Design the upper housing of a round floor robot: its deck and the side wall of its rear half. Datum: floor under the centre, nose toward −y.

- Body radius 165; a 305 mm plate, 2 mm thick, lies on the deck at z 75.
- Chassis posts end at z 64, at (37, −138), (±114, −86), (±146, 47), (±78, 130), for 2.9 mm screws from below. A sliding bumper rides and stops round the first three, between z 64 and 73; its ends, at y 10, move back 3.5 mm; a 4 kg robot hits at 0.3 m/s.
- Lidar: four screws at (±30.4, −15 ± 30.4), seat z 60; its turret is a floating guard 75 mm across, whose 5.8 mm eyes slide on the screws' bosses between z 69.5 and 73.
- Light barriers: screws at (±114, −65) and (47.5, 2), seat z 66.5.
- Keys: 52 × 17 oval at y −99; 2.4 mm pegs at (±13, −71) locate them in the deck.
- Rear bin: 125 wide, top z 72.5; its latch tooth rises to z 74 and catches at y 160.
- 6 mm receivers face rearward at x ±70, z 62.
- The blower exhausts through the +x side.
- 60,000 a year.

Everything hangs from one 2 mm deck, so a single moulding places the lidar, keys, light barriers and bumper relative to each other. The bumper stops against its front bosses, which is why I choose PC-ABS over plain ABS. A hit carries ½ × 4 × 0.3² = 0.18 J. Each boss is 6.5 mm thick and screwed to its chassis post, so it is held at both ends.

The shell is injection moulded and drawn upward. Its 2.2 mm side wall leans in 0.6° for release. The exhaust leaves through 61 holes of 2.6 mm in the +x flank, and the other flank has the same pattern. The holes run parallel to x although the wall is round, so one slide a side draws them. Two more openings, for the receivers, also need slides.

The rim rises 3 mm above the deck and borders the rear half of the plate. At the back, the wall is cut away for the bin, and a short rib under the rim gives its latch 1.1 mm of catch.

The model, in FreeCAD:

```python
"""Top shell. The deck under the glossy plate, with the rim and the perforated flanks of the rear half."""

import math
import FreeCAD as App
import Part
from FreeCAD import Vector

LEFT, RIGHT = 1, -1
SIDES = (LEFT, RIGHT)


def polar(radius, bearing):
    """A point in plan; the bearing counts from the robot's nose toward its left."""
    return radius * math.sin(math.radians(bearing)), -radius * math.cos(math.radians(bearing))


def both(*points):
    """Points in plan, then their mirror images on the right."""
    return [(side * x, y) for side in SIDES for x, y in points]


DRAFT = 0.6
WALL = 2.2
PILOT = 2.3
BOSS = 6.4
SMALL_PILOT = 1.75
SMALL_BOSS = 5
GLUE = 0.1
BODY_R, SKIRT_Z, SHOULDER_Z, RIM_Z = 165, 20, 74.5, 78
RIM_R = 161
DECK_R, DECK_Z, PLATE_Z = 155, 73, 75
PLATE_R = 152.5
TURRET_Y = -15
TURRET_HOLE = 77
KEYS_Y, KEYS_L, KEYS_W, KEY_ARM = -99, 52, 17, 24
FLANK_Y = 14
VENT_D, VENT_Y, VENT_Z, VENT_PITCH, VENT_ROWS, VENT_COLUMNS = 2.6, 38.5, 26.5, (8.6, 3.85), 11, 6
LEDGE_Z = 20.4
POST_Z = 64
BUMPER_POST_R, BUMPER_POST_BEARINGS = 143, (-53, 15, 53)
BUMPER_POSTS = [polar(BUMPER_POST_R, bearing) for bearing in BUMPER_POST_BEARINGS]
SHELL_POSTS = BUMPER_POSTS + both((146, 47), (78, 130))
BARRIERS = both((BUMPER_POSTS[2][0], -72))
BARRIER_EAR = 7
BARRIER_Z = 66.5
TURRET_BARRIER_R = 43.5
TURRET_BARRIER_BEARING = 110
BARRIER_SCREWS = [(x, y + BARRIER_EAR) for x, y in BARRIERS]
BARRIER_SCREWS += [(x, y + TURRET_Y) for x, y in [polar(TURRET_BARRIER_R + BARRIER_EAR, TURRET_BARRIER_BEARING)]]
RECEIVER_X = 70
RECEIVER_Z = 62
RECEIVER_D = 6
LIDAR_BOSS_R = 43
LIDAR_EAR_Z = 60
LIDAR_SCREWS = [(x, y + TURRET_Y) for x, y in (polar(LIDAR_BOSS_R, 45 + 90 * k) for k in range(4))]
KEY_X = 13
BIN_X = 62
LATCH_CATCH_Y = 159.8


def rect(x0, x1, y0, y1):
    return [(x0, y0), (x1, y0), (x1, y1), (x0, y1)]


def oval(width, height, at, z):
    """A face with round ends, longer in x than in y."""
    x, r = (width - height) / 2, height / 2
    spot = lambda dx, dy: Vector(at[0] + dx, at[1] + dy, z)
    return Part.Face(Part.Wire([
        Part.LineSegment(spot(-x, -r), spot(x, -r)).toShape(),
        Part.Arc(spot(x, -r), spot(x + r, 0), spot(x, r)).toShape(),
        Part.LineSegment(spot(x, r), spot(-x, r)).toShape(),
        Part.Arc(spot(-x, r), spot(-x - r, 0), spot(-x, -r)).toShape()]))


def inset(corners, by):
    """The corners of a counterclockwise outline, after each of its sides has moved in."""
    moved = []
    for i, (x, y) in enumerate(corners):
        before, after = corners[i - 1], corners[(i + 1) % len(corners)]
        a = Vector(before[1] - y, x - before[0], 0).normalize()
        b = Vector(y - after[1], after[0] - x, 0).normalize()
        shift = (a + b) * (by / (1 + a.dot(b)))
        moved.append((x + shift.x, y + shift.y))
    return moved


def prism(corners, start, end, draft=DRAFT):
    """An outline extruded from one height to another; it narrows by the draft on the way."""
    narrow = inset(corners, abs(end - start) * math.tan(math.radians(draft)))
    first = [Vector(x, y, start) for x, y in corners]
    last = [Vector(x, y, end) for x, y in narrow]
    loops = [first, last] + [[first[i - 1], first[i], last[i], last[i - 1]] for i in range(len(first))]
    faces = [Part.Face(Part.makePolygon(loop + loop[:1])) for loop in loops]
    return Part.makeSolid(Part.makeShell(faces))


def turned(*profile, at=(0, 0)):
    """A profile of (radius, height) points, revolved about an upright axis."""
    points = [Vector(0, -r, z) for r, z in profile]
    section = Part.Face(Part.makePolygon(points + points[:1]))
    return section.revolve(Vector(0, 0, 0), Vector(0, 0, 1), 360).translated(Vector(*at, 0))


def bosses(points, diameter, start, end):
    """Posts that hang from one height down to another."""
    r, length = diameter / 2, start - end
    tip = r - length * math.tan(math.radians(DRAFT))
    return [Part.makeCone(r, tip, length, Vector(x, y, start), Vector(0, 0, -1)) for x, y in points]


def holes(points, diameter, start, end):
    return [Part.makeCylinder(diameter / 2, end - start, Vector(x, y, start)) for x, y in points]


def pilot(at, diameter, mouth, bottom):
    """A blind hole for a thread-forming screw, with a lead-in."""
    way, r = math.copysign(1, bottom - mouth), diameter / 2
    return turned((0, mouth), (r + 0.3, mouth), (r + 0.03, mouth + way * 0.4), (r + 0.03 - 0.009 * abs(bottom - mouth), bottom), (0, bottom), at=at)


def pilots(points, diameter, mouth, bottom):
    return [pilot(at, diameter, mouth, bottom) for at in points]


def skin_r(z):
    """The outer radius of bumper and flanks, which lean in by the draft."""
    return BODY_R - (z - SKIRT_Z) * math.tan(math.radians(DRAFT))


def vent_pins(side):
    spots = [(VENT_Y + (column + row % 2 / 2) * VENT_PITCH[0], VENT_Z + row * VENT_PITCH[1])
             for row in range(VENT_ROWS) for column in range(VENT_COLUMNS - row % 2)]
    reach = lambda y: math.sqrt((BODY_R - 4.5) ** 2 - y ** 2)
    return [Part.makeCylinder(VENT_D / 2, BODY_R + 2 - reach(y), Vector(side * reach(y), y, z), Vector(side, 0, 0))
            for y, z in spots]


def receiver_pin(side):
    return Part.makeCylinder((RECEIVER_D + GLUE) / 2, BODY_R + 30 - 141, Vector(side * RECEIVER_X, 141, RECEIVER_Z), Vector(0, 1, 0))


def bin_opening():
    return prism(rect(-BIN_X - 1.1, BIN_X + 1.1, 140, 175), SKIRT_Z - 1, DECK_Z - 0.1)


def flank_plan():
    return [(170, 170), (-170, 170), (-170, FLANK_Y + 14), (-160, FLANK_Y), (160, FLANK_Y), (170, FLANK_Y + 14)]


def tongue_plan(side):
    """The tongue that shows in the gap behind the bumper's end."""
    corners = [(156.2, -4), (158.5, -4), (158.5, FLANK_Y - 2), (162.2, FLANK_Y + 6), (159.6, FLANK_Y + 6), (156.2, FLANK_Y - 1)]
    return [(side * x, y) for x, y in corners][::side]      # counterclockwise on either side


def tongue_root(side):
    return rect(side * 152, side * 158.4, -4, FLANK_Y + 5)[::side]


def mid_wall():
    """All that lies inside the middle of the side wall: the tops of the tongues end there."""
    return turned((0, SKIRT_Z), (BODY_R - 1.6, SKIRT_Z), (skin_r(SHOULDER_Z) - 1.6, SHOULDER_Z - 0.6), (RIM_R - 0.6, RIM_Z - 1.4), (0, RIM_Z - 1.4))


shell = turned((DECK_R - 3, DECK_Z), (DECK_R - 3, PLATE_Z), (PLATE_R + 1, PLATE_Z), (RIM_R - 2.5, RIM_Z), (RIM_R, RIM_Z),
               (skin_r(SHOULDER_Z), SHOULDER_Z), (BODY_R, SKIRT_Z), (BODY_R - WALL, SKIRT_Z), (skin_r(73.6) - WALL, 73.6),
               (RIM_R - 0.9, RIM_Z - 2.1), (RIM_R - 2, RIM_Z - 2.1), (DECK_R - 0.8, DECK_Z))
shell = shell.common(prism(flank_plan(), SKIRT_Z, RIM_Z))
shell = shell.fuse(Part.makeCylinder(DECK_R, PLATE_Z - DECK_Z, Vector(0, 0, DECK_Z))).removeSplitter()
for side in SIDES:
    shell = shell.fuse(prism(tongue_plan(side), PLATE_Z, LEDGE_Z + WALL + 0.4, 0.51)).removeSplitter()
    shell = shell.fuse(prism(tongue_root(side), DECK_Z, PLATE_Z, 0)).removeSplitter()
    tongue_top = prism(tongue_plan(side), PLATE_Z, RIM_Z - 2, 0)
    root_top = prism(tongue_root(side), PLATE_Z, RIM_Z - 2, 0).cut(Part.makeCylinder(DECK_R + 1, 10, Vector(0, 0, DECK_Z)))
    for top in (tongue_top, root_top):
        top = top.common(prism(inset(flank_plan(), 0.6), PLATE_Z, RIM_Z - 2, 0)).common(mid_wall())
        shell = shell.fuse(top).removeSplitter()

# The bin's opening and the rib that its latch catches
shell = shell.cut(bin_opening())
shell = shell.fuse(prism(rect(-10, 10, LATCH_CATCH_Y + 0.2, 162.6), RIM_Z - 2, DECK_Z - 0.1)).removeSplitter()

shell = shell.multiFuse(bosses(SHELL_POSTS, BOSS + 0.1, PLATE_Z - 0.3, POST_Z)).removeSplitter()
shell = shell.cut(pilots(SHELL_POSTS, PILOT, POST_Z, DECK_Z + 0.4))
shell = shell.multiFuse(bosses(BARRIER_SCREWS, SMALL_BOSS, DECK_Z, BARRIER_Z)).removeSplitter()
shell = shell.cut(pilots(BARRIER_SCREWS, SMALL_PILOT, BARRIER_Z, DECK_Z + 0.4))
shell = shell.multiFuse(bosses(LIDAR_SCREWS, SMALL_BOSS + 0.4, DECK_Z, LIDAR_EAR_Z)).removeSplitter()      # they carry the lidar and guide its guard
shell = shell.cut(pilots(LIDAR_SCREWS, SMALL_PILOT, LIDAR_EAR_Z, LIDAR_EAR_Z + 7))
shell = shell.cut(holes([(0, TURRET_Y)], TURRET_HOLE - 0.4, DECK_Z, PLATE_Z))
shell = shell.cut(oval(KEYS_L + 0.8, KEYS_W + 0.8, (0, KEYS_Y), DECK_Z).extrude(Vector(0, 0, PLATE_Z - DECK_Z)))
shell = shell.cut(holes(both((KEY_X, KEYS_Y + KEY_ARM + 4)), 2.6, DECK_Z, PLATE_Z))
for side in SIDES:
    shell = shell.cut([*vent_pins(side), receiver_pin(side)])

result = shell.removeSplitter()
Part.show(result)
```
